- Task: hold two small fans off the side wall of a 1U case, so that they blow out through the wall's slots.
- Datum: the wall's inner face; x along the wall from the middle of the slots, z up from the case's underside.
- Slots cover x = ±40, z = 6.5 to 27.5.
- Fans: 40 × 40 × 20 mm, 27 g each, bore 37.4 mm, four holes at 32 mm square for 4.2 mm tapping screws. Centres at x = ±20.5, z = 21.6.
- The duct that feeds the fans ends 34.6 mm from the wall.
- The wall has countersunk holes for M3 screws from outside at x = ±50.5, z = 11 and 23.
- Free height: z = 1 to 42.2. A nut on the wall begins at x = −58.3 and lies beyond it.
- Warm, dry air, about 55 °C.
- Make 2,000 a year.

The duct leaves 34.6 mm, and the fans take 20. A hat section 14 mm deep brings them within 0.6 mm of the duct. The space under the hat lets the air of two round bores spread to the whole slot field.

The load is only 54 g, so 1 mm sheet is ample. Galvanised DX51D needs no paint; it is laser cut, and the feet are folded before the legs. The hat is 86 mm wide and spans the slots. It is 39 mm high, which fits between floor and cover.

Each fan opening has the fan's full 37.4 mm bore, flattened to 36 mm top and bottom, because a full circle would leave only 0.8 mm of sheet at the edges; now it is 1.5 mm. The eight fan holes are 4.5 mm, clear for the tapping screws.

The feet are 14 mm wide and end at x = ±57, short of the nut on the wall. Their 4.2 mm holes take pressed M3 nuts, so the bracket is screwed on from outside.

CAD program (OpenSCAD, mm):

```openscad
// Fan bracket. A hat that stands on the side wall, z = 0, and leads the fans' air to the vents.
// Here y points up, and y = 0 is the fans' middle, 21.6 above the case's underside.

$fn = 96;
eps = 0.01;

M4_CLEAR = 4.5;
CLINCH_M3_SHANK = 4.2;
BODY_H = 43.2;
SHEET = 1;
BEND_R = 1;
FAN_FIX = 32;
FAN_BORE = 37.4;
FAN_PITCH = 41;
FAN_Z = BODY_H / 2;
BRACKET_W = 86;
BRACKET_H = 39;
BRACKET_DEPTH = 14;
BRACKET_FOOT = 14;
AIRWAY_H = 36;
BRACKET_FIX = 101;
BRACKET_FIX_Z = [11, 23];
BRACKET_SCREWS = [for (side = [-1, 1], z = BRACKET_FIX_Z) [side * BRACKET_FIX / 2, z - FAN_Z]];

function arc(centre, r, from, to) =
    let (n = $fn / 4)
    [for (i = [0 : n]) let (a = from + (to - from) * i / n) centre + r * [cos(a), sin(a)]];

function reversed(points) = [for (i = [len(points) - 1 : -1 : 0]) points[i]];

// One face of the sheet, from the right foot to the left one, by its radii at the foot and at the top.
function hat_face(foot_r, top_r) =
    let (
        bend = SHEET + BEND_R,
        half = concat(
            [[BRACKET_W / 2 + BRACKET_FOOT, bend - foot_r]],
            arc([BRACKET_W / 2 + BEND_R, bend], foot_r, 270, 180),
            arc([BRACKET_W / 2 - bend, BRACKET_DEPTH - bend], top_r, 0, 90)
        )
    )
    concat(half, [for (p = reversed(half)) [-p[0], p[1]]]);

// The hat section of the bent sheet.
module hat() {
    polygon(concat(
        hat_face(BEND_R, BEND_R + SHEET),
        reversed(hat_face(BEND_R + SHEET, BEND_R))
    ));
}

// For each fan its screw holes and its full bore, flattened toward the bracket's edges.
module fan_cutouts() {
    for (x = [-1, 1] * FAN_PITCH / 2)
        translate([x, 0]) {
            intersection() {
                circle(d = FAN_BORE);
                square([BRACKET_W, AIRWAY_H], center = true);
            }
            for (u = [-1, 1] * FAN_FIX / 2, v = [-1, 1] * FAN_FIX / 2)
                translate([u, v]) circle(d = M4_CLEAR);
        }
}

module bracket() {
    difference() {
        rotate([90, 0, 0])
            linear_extrude(BRACKET_H, center = true) hat();
        translate([0, 0, -eps])
            linear_extrude(BRACKET_DEPTH + 2 * eps) {
                fan_cutouts();
                for (p = BRACKET_SCREWS)
                    translate(p) circle(d = CLINCH_M3_SHANK);
            }
    }
}

bracket();
```
